- The fixed core of a small brushless motor with an outside rotor. It holds the stator and both bearings, and bolts to a drone's arm.
- All heights in mm from the arm's top face.
- Arm: four M3 screws from below on a 16 circle, each entering 3.
- Bearings 4 x 9 x 4: one from 1.5 to 5.5, one from 12.7 to 16.7. The lower one is pushed up by the rotor, the upper one down.
- Stator: bore 11, from 6.2 to 13.2. Its coils hang 1.7 below it, and three wires leave toward the craft's body.
- The rotor's steel ring turns outside, bore 26.6, from 5 up.
- Loads: 16 N up, 0.18 N m. A 100 N knock on the rotor puts about 300 N sideways on the upper bearing and 200 N on the lower.
- Runs hot, at 30,000 rpm, and needs air. 4,000 a year.

At 30,000 rpm the two bearings must share one axis. So the tube and both bearing seats are turned in one chucking from aluminium 7075. The underside follows, then the mill opens the feet and cuts the threads.

A step with an 8 mm bore stands between the seats. The lower bearing pushes up against it and the upper one down, so each load meets solid metal.

The stator slides over the tube and is bonded, resting on a 12.4 mm shoulder at 6.2 mm. That leaves about 1 mm of wall round the upper bearing. At the shoulder the knock bends the tube with 300 N x 8.5 mm. Over a section of 93 mm³ that is 27 MPa, far below yield.

The flange is 22 mm across and 3.5 mm thick, which gives the screws their 3 mm of thread. It is cut away to four feet, 6 mm wide, so that air and the wires pass between them.

The model, in build123d:

```python
"""Motor base."""

import math
from build123d import *

MOTOR_PCD = 16  # standard motor pattern, four M3
STATOR_BORE = 11
STATOR_Z = 6.2
GLUE = 0.02
BEARING_D = 9
BEARING_W = 4
BEARING_Z = (1.5, 12.7)
BEARING_SEAT = BEARING_D - 0.012  # N7: any tighter takes up the balls' play; the preload keeps each ring on the step
TUBE_TOP = BEARING_Z[1] + BEARING_W
FLANGE_D, FLANGE_T, LOBE_W, TUBE_FOOT_D, STEP_BORE = 22, 3.5, 6, 12.4, 8
LEAD_IN = 0.3  # chamfer of seats and bores
ON_FLOOR = (Align.CENTER, Align.CENTER, Align.MIN)


def rounded(corners):
    """A face through corners (x, y, radius)."""
    with BuildSketch() as shape:
        area = sum(a[0] * b[1] - b[0] * a[1] for a, b in zip(corners, corners[1:] + corners[:1]))
        Polygon(*[c[:2] for c in (corners if area > 0 else corners[::-1])], align=None)
        for x, y, r in corners:
            if r:
                fillet(shape.vertices().sort_by_distance((x, y, 0))[0], r)
    return shape.sketch


def half_section(points):
    """The face (radius, z) that is revolved about z."""
    return Plane.XZ * rounded([(*p, 0)[:3] for p in points])


def base_gap():
    root = LOBE_W / math.sqrt(2)
    return rounded([(root, 0, 5.2), (FLANGE_D, root - FLANGE_D, 0), (FLANGE_D, FLANGE_D - root, 0)])


r, seat, step, tube = FLANGE_D / 2, BEARING_SEAT / 2, STEP_BORE / 2, (STATOR_BORE - 2 * GLUE) / 2
with BuildPart() as base:
    revolve(half_section([(seat + LEAD_IN, 0), (r, 0), (r, FLANGE_T), (TUBE_FOOT_D / 2, FLANGE_T), (TUBE_FOOT_D / 2, STATOR_Z), (tube, STATOR_Z), (tube, TUBE_TOP - LEAD_IN),
                          (tube - LEAD_IN, TUBE_TOP), (seat + LEAD_IN, TUBE_TOP), (seat, TUBE_TOP - LEAD_IN), (seat, BEARING_Z[1]), (step, BEARING_Z[1]),
                          (step, BEARING_Z[0] + BEARING_W), (seat, BEARING_Z[0] + BEARING_W), (seat, LEAD_IN)]), Axis.Z)
    with BuildSketch():  # open between the four feet, for air and the wires
        with PolarLocations(0, 4):
            add(base_gap())
    extrude(amount=FLANGE_T, mode=Mode.SUBTRACT)
    with PolarLocations(MOTOR_PCD / 2, 4, 45):
        Cylinder(1.5, FLANGE_T, align=ON_FLOOR, mode=Mode.SUBTRACT)

result = base.part
```
